A drip shelf under a turning ingredient rack is bent from 3 mm stainless sheet, with a back that stands up against a tower. The bend has a 66 mm wide opening for a motor and would spring without support. Two of these pieces, one at each end of the bend, brace it.

Datum: the inside corner between shelf and back.
- Inner bend radius 3 mm.
- Room: 110 mm forward and 70 mm up. More than 70 mm forward, the turning rack leaves only 40 mm of height.
- At one end of the bend the shelf narrows, 59 mm forward, to a strip 14 mm wide that stops 105 mm forward. At the other it runs on to the front edge, and is 81 mm wide at 100 mm forward.
- Screws sit in the back 22 mm in from each edge and 30 mm up; a driver must reach them.
- A hand may press on the shelf's front edge, 343 mm forward, with 100 N. One piece may have to take all of it.
- Food drips and detergent.
- 800 a year.

The hand brings 100 N x 343 mm = 34 N m into the corner. A flat triangular web takes that in its own plane, where thin sheet is stiff.

It runs 100 mm along the shelf and 62 mm up the back. At the back 57 mm of that height meets the upright, with a modulus of 1,650 mm³, so one web alone sees 21 MPa there. The weak spot is the shelf just ahead of the web: 100 N x 243 mm = 24 N m on 81 mm of 3.04 mm sheet, with a modulus of 125 mm³, makes 195 MPa. That is only 5% under the 205 MPa at which 304 may yield, so a harder push bends the shelf there first. The same 3 mm 304 as the shelf welds evenly to it and needs no coating.

The inner corner is cut off by 5 mm, which clears the 3 mm bend radius. The ends are blunt, 6 mm high in front and 8 mm wide on top, because a sharp point would burn away in welding. Being flat, the web leaves the screws open to a driver. It is laser cut and has no bend.

The part in CadQuery (millimetres):

```python
"""Floor gusset."""

import cadquery as cq

PLATE = 3.04

result = (
    cq.Workplane("YZ")
    .polyline([(-100, 0), (-5, 0), (0, 5), (0, 62), (-8, 62), (-100, 6)])
    .close()
    .extrude(PLATE)
)
```
